At the rear of a torch clamp, this bar ties the jaw's two side plates to a pair of height-setting sleeves.

From the middle of its axis, with x along it and z up:
- Side plates: inner faces at x = ±30.25, 4.76 mm thick. Each has a pocket 3 mm deep, 8.04 mm wide and 6.04 mm high with 1.25 mm corners, and a 4.5 mm hole through the rest. Plates and bar must form one rigid frame that can be taken apart.
- Sleeves: upright, M6 × 0.75 outside, at x = ±15. Turning both equally raises or lowers the bar, so they must stay parallel and square to the pockets.
- Load: the plates pull up with 875 N each; the sleeves hold down.
- Surroundings: spatter and dust.
- Quantity: 400 a year.

Two M6 holes straight through a slim bar decide its material. The moment at each is 875 N × 17.6 mm = 15.4 N m, and a 12 mm bar with a 6 mm hole keeps only about 50 mm³. That makes 310 MPa, so I take 42CrMo4 tempered to 800 MPa.

The bar is turned with a body 60.5 mm long, so its shoulders set the distance between the plates. An 8 mm tenon, 2.8 mm long, stands at each end, 0.2 mm short of the pocket's floor, so the shoulder seats first. Flats 6 mm apart keep the bar from turning. They are milled square to the sleeves' holes, which brings the sleeves upright when the frame is closed.

Both ends are tapped M4, for screws through the plates' 4.5 mm holes. The drilled ends stop 1.5 mm short of the sleeves' holes.

The model, in build123d:

```python
"""Jaw bar."""

from build123d import *

PLATE_T = 4.76
SPAN = 60.5  # between the side plates
BAR_D = 12
EYE_R = BAR_D / 2
TENON_D, TENON_FLATS, TENON_L = 8, 6, 2.8  # the flats clock the bar in the jaw's plates
BAR_CHAMFER = 0.3
END_THREAD, END_PITCH = 4, 0.7
END_SCREW_L = 10
END_CORE = END_THREAD - END_PITCH
TAP_LEAD = 2.5 * END_PITCH  # of a form C tap
THREAD_SPARE, DRILL_SPARE = 1.25, 1.5  # full thread past the screw's tip, and hole past the tap
DRILL_POINT = 0.3  # of the drill's diameter, at 118 degrees
LINK_X = 15
SLEEVE_THREAD = 6
TAPPED = END_SCREW_L + THREAD_SPARE + TAP_LEAD
FIXED_ENDS = (SPAN / 2, SPAN / 2 + TENON_L, TENON_D, TAPPED - PLATE_T + TENON_L)


def bar_profile(shoulder, end, diameter, tapped):
    """Half section of the bar, with a tenon and a tapped hole at each end."""
    journal, thread, core = diameter / 2, END_THREAD / 2, END_CORE / 2
    floor = end - tapped - DRILL_SPARE
    side = [
        (floor - DRILL_POINT * END_CORE, 0),
        (floor, core),
        (end - tapped, core),
        (end - tapped, thread),
        (end, thread),
        (end, journal - BAR_CHAMFER),
        (end - BAR_CHAMFER, journal),
        (shoulder, journal),
        (shoulder, BAR_D / 2),
    ]
    with BuildSketch() as profile:
        Polygon(*side, *[(-x, r) for x, r in reversed(side)], align=None)
    return profile.sketch


def tenon_flats():
    """What is milled off above and below both tenons, seen along Y."""
    with BuildSketch() as flats:
        with GridLocations(SPAN + PLATE_T, TENON_FLATS + EYE_R, 2, 2):
            Rectangle(PLATE_T, EYE_R)
    return Plane.XZ * flats.sketch


with BuildPart() as bar:
    revolve(bar_profile(*FIXED_ENDS), Axis.X)
    extrude(tenon_flats(), BAR_D, both=True, mode=Mode.SUBTRACT)
    with GridLocations(2 * LINK_X, 0, 2, 1):
        Hole(SLEEVE_THREAD / 2)

result = bar.part
```
